This is the front half of the sliding cover on a pipette head. The ejector pushes the cover 6.5 mm down, and it takes a tip stripper along. Heights are below the underside of a fixed nut, 19.4 mm across, against which the cover rests.

- A spring, 15 mm outside, lifts the cover from a seat at 15 mm. It surrounds a 12 mm tube.
- A loose collar sits on the neck, 1 mm above the datum. Its bore is 22 mm, with a 21.2 mm bead 2.5 mm up. It brings up to 50 N.
- The inner housing, 75.8 x 13.7 mm, spans 28.7 to 82.4 mm. Screw ears reach 41.7 mm out, at 41 and 75 mm. Above it a throat, 16.4 mm across, rises to the spring's seat, and a third pair of ears reaches 11.9 mm out, at 27.3 mm.
- The stripper's body is 73.2 x 10.6 mm. Its flange, 70 x 12.6 x 1.6 mm, has its top at 84 mm.
- The back half brings two 2.2 mm screws, which enter 6 mm.

Keep the head under 105 mm wide. Steam at 121 °C, ethanol, 20,000 a year.

The cover has to trap the spring and the stripper, so it is split lengthwise and closes round them. PP stands steam and ethanol, and moulds well at the general wall of 1.4 mm. The flutes leave 0.9 mm, and the spigot is 1 mm thick, 0.6 mm behind its groove.

The inner face clears the housing by 0.25 mm. The sides widen to about 91.5 mm at the hips, which leaves room for the screw ears. Both screw bosses sit between the ears' paths, 59 mm below the nut. A pin on one side and a socket on the other line the halves up.

In the neck a shelf rests under the nut and takes the spring from below. Above it a 21.8 mm spigot, grooved to 21 mm, lets the collar snap on and turn. The collar pushes on the shoulder below the spigot. If this half takes all 50 N, its 29 mm² carry 50 / 29 = 1.7 MPa.

At the bottom, a slot in the floor lets the stripper's body through and holds its flange. A rib above bears on the stripper along 70 mm, so it is pushed evenly. The neck blends into the face as a spine, and there are two shallow flutes on each side.

CAD program (CadQuery, mm):

```python
"""Shroud front. A pin on the right, a socket on the left. The back half is fitted turned half round, and takes the heads of two screws.

Z runs up from the cover's foot, 87 mm below the nut's underside. Only shroud_z, union_z, collar_z and stripper_z are heights above the tips' ends.
"""

import math
import cadquery as cq

DRAFT = 0.6
SHUT_OFF = 3  # draft of openings in which the mould's steel shuts on steel
screw_len = 9.5
soft_pilot = 1.75
adapter_d = 12
union_z = 141
shroud_z, shroud_h, shroud_wall, shroud_edge = 54, 70.6, 1.4, 3
shroud_depth = 8.5
shroud_foot_x, shroud_hip, shroud_shoulder = 43, (45.8, 49), (41.2, 68.4)
neck_d, shroud_spine, spine_blend, shroud_corner = 23.6, [(12.2, 90), (10.4, 42), (8.4, 2)], 16, 5
flute_z, flute_x, flute_r, flute_depth = (39.6, 43.3), (14.5, 43), 1.4, 0.5
pin_x, pin_z, pin_d, pin_len, pin_boss_d, socket_depth = 40.1, 3.6, 2, 4, 3.8, 6.6
boss_x, boss_z, pilot_boss_d, boss_seat = 41.4, 28, 4.8, 3.5
collar_z = 142
neck_top = collar_z - shroud_z
collar_bore = 19.8
spigot_d = 21.8
spigot_h = 5
bead = 0.3
top, groove, waist = neck_top + spigot_h, neck_top + spigot_h / 2, spigot_d - 2 * bead - 0.2
stripper_z = 50.8
stripper_len = 73.2
stripper_depth = 10.6
stripper_h = 6.2
stripper_flange = (70, 12.6, 1.6)


def revolved(*corners, arc=360):
    """Revolves an outline of (diameter, height) corners about Z; an arc of 180 is the front half."""
    return cq.Workplane("XZ").polyline([(d / 2, z) for d, z in corners]).close().revolve(arc, (0, 0, 0), (0, -1, 0))


def between(x0, x1, y0, y1):
    return cq.Wire.makePolygon([(x0, y0, 0), (x1, y0, 0), (x1, y1, 0), (x0, y1, 0)], close=True)


def drafted(outline, depth, draft=DRAFT):
    """Stands a flat outline up in the XZ plane and extrudes it to the front with draft."""
    end = outline.offset2D(-depth * math.tan(math.radians(draft)), "intersection")[0]
    solid = cq.Solid.makeLoft([outline, end.moved(cq.Location((0, 0, depth)))], True)
    return cq.Workplane(obj=solid.moved(cq.Plane.named("XZ").location))


def shroud_outline():
    (hip_x, hip_z), (shoulder_x, shoulder_z) = shroud_hip, shroud_shoulder
    wire = (
        cq.Workplane("XY")
        .moveTo(shroud_foot_x, 0)
        .lineTo(hip_x, hip_z)
        .lineTo(shoulder_x, shoulder_z)
        .threePointArc((0, shroud_h), (-shoulder_x, shoulder_z))
        .lineTo(-hip_x, hip_z)
        .lineTo(-shroud_foot_x, 0)
        .close()
        .val()
    )
    face = cq.Face.makeFromWires(wire)
    face = face.fillet2D(shroud_corner, [v for v in face.Vertices() if abs(v.Y - hip_z) > 1])
    face = face.fillet2D(3 * shroud_corner, [v for v in face.Vertices() if abs(v.Y - hip_z) < 1])
    return face.outerWire()


def shroud_skin():
    """The front half of the shroud, before it is hollowed. The neck runs on as a spine that sinks into the face."""
    spine = (
        cq.Workplane("XZ")
        .moveTo(*shroud_spine[0])
        .threePointArc(*shroud_spine[1:])
        .lineTo(0, shroud_spine[-1][1])
        .lineTo(0, shroud_spine[0][1])
        .close()
        .revolve(180, (0, 0, 0), (0, -1, 0))
    )
    skin = (
        cq.Workplane("XY")
        .box(100, shroud_depth, shroud_spine[0][1], centered=(True, False, False))
        .translate((0, -shroud_depth, 0))
        .union(spine)
        .edges("%BSPLINE")
        .fillet(spine_blend)
        .intersect(drafted(shroud_outline(), 14))
    )
    # rim of the drafted sides
    skin = (
        skin.faces()
        .filter(lambda face: -0.1 < face.normalAt().y < 0)
        .edges()
        .filter(lambda edge: edge.BoundingBox().ymax < 0.1 - shroud_depth)
        .fillet(shroud_edge)
    )
    # neck and spigot
    neck_foot = 68
    skin = skin.union(
        revolved((0, 63), (22, 63), (neck_d, neck_foot), (neck_d + 0.2, neck_top),
                 (spigot_d, neck_top), (spigot_d, groove - 1), (waist, groove - 0.6), (waist, groove + 0.6),
                 (spigot_d, groove + 0.8), (spigot_d, top - 0.5), (spigot_d - 0.4, top), (0, top), arc=180)
    )
    # where the neck meets the shroud
    skin = (
        skin.faces("%CONE")
        .filter(lambda face: abs(face.Center().x) < 1)
        .edges()
        .filter(lambda edge: edge.Center().y < -0.01 and edge.Center().z < neck_top - 1 and abs(edge.Center().z - neck_foot) > 0.01)
        .fillet(1.5)
    )
    start, end = flute_x
    flute_len = end - start + flute_r
    flute = (
        cq.Workplane("YZ", origin=(-flute_len / 2, 0, 0))
        .circle(flute_r)
        .extrude(flute_len)
        .edges("%CIRCLE")
        .fillet(flute_r - 0.1)
    )
    for side in (-1, 1):
        for z in flute_z:
            skin = skin.cut(flute.translate((side * (start + end) / 2, flute_depth - flute_r - shroud_depth, z)))
    return skin


def stripper_slot():
    return drafted(between(-stripper_len / 2 - 0.3, stripper_len / 2 + 0.3, -2, shroud_wall + 1), stripper_depth / 2 + 0.1, SHUT_OFF)


bosses = [(-boss_x, boss_z), (boss_x, boss_z)]
seat, bore = union_z - shroud_z, neck_d - 2 * shroud_wall - 0.2
flange_len, flange_w, flange_h = stripper_flange
stripper_top = stripper_z + stripper_h - shroud_z

room = (
    drafted(shroud_outline().offset2D(-shroud_wall)[0], shroud_depth - shroud_wall)
    .faces("<Y")
    .edges()
    .fillet(shroud_edge - shroud_wall)
    .union(
        revolved((0, 8), (2 * (shroud_depth - shroud_wall) - 0.2, 8), (bore - 0.4, shroud_h - 6),
                 (bore, neck_top), (bore, top), (0, top), arc=180)
    )
)
room = room.cut(
    revolved((adapter_d + 0.5, seat - shroud_wall), (neck_d, seat - shroud_wall + 0.1), (neck_d, top),
             (collar_bore, top), (collar_bore, seat - 0.1), (adapter_d + 0.5, seat))
)  # seat of the head spring
room = room.cut(
    cq.Workplane("XY")
    .box(flange_len, shroud_depth, shroud_wall - 0.1, centered=(True, False, False))
    .translate((0, 1 - stripper_depth / 2 - shroud_depth, stripper_top))
)  # bears on the stripper
room = (
    room.cut(cq.Workplane("XZ").center(-pin_x, pin_z).circle(pin_boss_d / 2).extrude(shroud_depth, taper=-DRAFT))
    .cut(cq.Workplane("XZ").center(pin_x, pin_z).circle(pin_d / 2 + 0.1).extrude(shroud_depth, taper=-DRAFT))
    .cut(drafted(between(pin_x, pin_x + 4, pin_z - 0.5, pin_z + 0.5), shroud_depth, -DRAFT))
    .cut(cq.Workplane("XZ").pushPoints(bosses).circle(pilot_boss_d / 2).extrude(shroud_depth, taper=-DRAFT))
)

half = (
    shroud_skin()
    .cut(stripper_slot())
    .cut(
        cq.Workplane("XY")
        .box(flange_len + 0.4, flange_w + 0.2, flange_h, centered=(True, True, False))
        .translate((0, 0, stripper_top - flange_h))
    )
    .cut(room)
)
pin = cq.Workplane("XZ").center(pin_x, pin_z).circle(pin_d / 2 - 0.1).extrude(-pin_len)
socket = cq.Workplane("XZ").center(-pin_x, pin_z).circle(pin_d / 2).extrude(pin_len + 0.3)
socket_end = (
    cq.Workplane("XZ", origin=(-pin_x, -pin_len - 0.3, pin_z))
    .circle(pin_d / 2)
    .extrude(socket_depth - pin_len - 0.3, taper=3)
)
pilots = (
    cq.Workplane("XZ")
    .pushPoints(bosses)
    .circle(soft_pilot / 2 + 0.04)
    .extrude(screw_len - boss_seat + 0.8, taper=DRAFT)
)
half = (
    half.union(pin, clean=False)
    .cut(socket, clean=False)
    .cut(socket_end, clean=False)
    .cut(pilots, clean=False)
)

result = half
```
